Driverless trucks top up their battery at a dock, where two sprung contacts press on the nose. Design the plate that one contact touches; plus and minus use the same part.

It sits in an insulating carrier, 35 mm thick. From the plate's middle on the carrier's face there is room for 170 x 60 mm, and the face to be touched must stand at least 4 mm proud. Pockets can be cut to suit, 14 mm deep. In the pocket's floor are M6 threads, 58 either side. At its middle a 16 mm brass sleeve arrives from behind with the supply; its M8 screw reaches 10.4 mm beyond the floor.

The contact is 30 wide and 20 high, and may land 30 mm off sideways and 10 in height. The fuse is 125 A. Contacts wipe the plate at every docking, indoors. 400 a year.

The contact sweeps 45 mm either side of the middle and 20 up and down. I make the plate 156 x 52. Its two M6 screws are countersunk, and 102 mm lies clear between their heads, so the contact never rides on one. A 2 mm chamfer on the front edges still leaves 24 mm of flat above and below the middle.

Thickness comes from the supply screw. It needs 10.4 mm of thread, and I will not break the contact face, so the M8 hole is blind, with 13 mm of full thread. At 20 mm thick the plate closes over it and stands 6 mm proud.

Free-cutting brass conducts well, does not rust and mills cleanly. From the middle to a contact at the edge it has only a few micro-ohms, under 0.1 W at 125 A. It is milled from flat bar on the front, then turned over, faced to size and tapped.

CAD program (FreeCAD, mm):

```python
"""Charge bar. Its back lies on z = 0, the pocket's floor, 14 behind the carrier's face; the face to be touched is on top."""

import FreeCAD as App
import Part
from FreeCAD import Vector


def pair(points):
    """The points and their mirror images across the truck."""
    return [(s * p[0], *p[1:]) for s in SIDES for p in points]


SIDES = (-1, 1)
UP = Vector(0, 0, 1)
DOWN = Vector(0, 0, -1)
PITCH = {3: 0.5, 4: 0.7, 5: 0.8, 6: 1, 8: 1.25, 10: 1.5, 12: 1.75, 16: 2}
CLEAR = {3: 3.4, 4: 4.5, 5: 5.5, 6: 6.6, 8: 9, 10: 11, 12: 13.5, 16: 17.5}
SINK = 2.24  # ISO 10642 head over its thread
BAR_W = 156
BAR_H = 52
BAR_T = 20
BAR_R = 6
BAR_EDGE = 2
BAR_SCREW_X = 58


class Bore:
    def __init__(self, at, way, d, depth, kind="plain", blind=False, sink=0):
        self.at = at
        self.way = way
        self.d = d
        self.depth = depth
        self.kind = kind
        self.blind = blind
        self.sink = sink


def through(points, t, d, kind="plain", sink=0):
    """Holes through a plate that lies on z = 0."""
    return [Bore(Vector(u, v, t), DOWN, d, t, kind, False, sink) for u, v in points]


BAR_HOLES = [Bore(Vector(0, 0, 0), UP, 8, 13, "tap", True)] + through(pair([(BAR_SCREW_X, 0)]), BAR_T, CLEAR[6], sink=6 * SINK)


def peg(d, point, way, length):
    return Part.makeCylinder(d / 2, length, point, way)


def pilot_depth(hole):
    return hole.depth + 3 * PITCH[hole.d]


def drill(shape, holes):
    for h in holes:
        start = h.at - h.way
        shape = shape.cut(peg(h.d, start, h.way, h.depth + (1 if h.blind else 2)))
        if h.blind and h.kind == "tap":
            shape = shape.cut(peg(round(h.d - PITCH[h.d], 1), h.at, h.way, pilot_depth(h)))
        if h.sink:
            shape = shape.cut(Part.makeCone(h.sink / 2, 0, h.sink / 2, h.at, h.way))
    return shape


bar = Part.makeBox(BAR_W, BAR_H, BAR_T, Vector(-BAR_W / 2, -BAR_H / 2, 0))
corners = [e for e in bar.Edges if abs(e.CenterOfMass.z - BAR_T / 2) < 0.01]
bar = bar.makeFillet(BAR_R, corners)
rim = [e for e in bar.Edges if e.CenterOfMass.z > BAR_T - 0.01]
bar = bar.makeChamfer(BAR_EDGE, rim)

result = drill(bar, BAR_HOLES)
Part.show(result)
```
